Please design the piece that holds the outer rings of a bearing pair down in a tilt motor's housing. Take the bearings' end face as zero, outward positive.

The outer ring to press on runs from Ø76 to Ø85. The housing's floor lies at -0.5, with six M4 holes tapped 9 deep on Ø106, the first at 0°. The floor is open out to Ø154, but the heads of eight M5 cap screws stand on it, 5 high on Ø144, and leave Ø135.5 free between them. A hub of Ø69 turns through the middle. From +10 outward there is a turning flange of Ø108 and, outside Ø116, the motor's winding; nothing may touch either.

Each screw may be tightened to 3 kN, and the part must stay elastic and keep its gap to the floor. The space is sealed and dry. We need 60 a year.

The screws pull at radius 53 and the bearing pushes back at about 41, so the part is a ring that tries to roll inside out. Thickness decides it.

It is a flat ring, Ø130 outside, Ø78 inside and 7.94 mm thick, laser cut from 316 plate, then drilled and countersunk. With 18 kN on a lever of 12 mm, the stress at the inner edge is about 170 MPa (6 x 18,000 x 12.25/2π, over 7.94² x 39 x ln(65/39)), before allowing for the holes. At a screw hole it is about 210 MPa. Plate of 316 yields at 205 to 220, so 3 kN a screw is the very limit and is to be tested. The outer edge dips about 0.2 mm, so the 0.5 mm gap stays open and all the force goes into the bearings.

Countersunk heads lie flush, which keeps 2 mm to the turning flange and the winding. The bore clears the hub by 4.5 mm all round, and the outside clears the M5 heads by 2.75 mm.

The model, in CadQuery:

```python
"""Bearing clamp."""

import cadquery as cq

CLEARANCE = {3: 3.4, 4: 4.5, 5: 5.5, 6: 6.6, 8: 9, 10: 11}
SUNK_HEAD = {3: (6.72, 2), 4: (8.96, 2.5)}
TILT_SHOULDER_D = 78
CLAMP_D = 130
CLAMP_T = 7.94
CLAMP_CIRCLE = 106

result = (
    cq.Workplane("XY")
    .circle(CLAMP_D / 2)
    .circle(TILT_SHOULDER_D / 2)
    .extrude(CLAMP_T)
    .faces(">Z")
    .workplane(origin=(0, 0, CLAMP_T))
    .polarArray(CLAMP_CIRCLE / 2, 0, 360, 6)
    .cskHole(CLEARANCE[4], SUNK_HEAD[4][0], 90)  # the heads lie flush, clear of the rotor hub
)
```
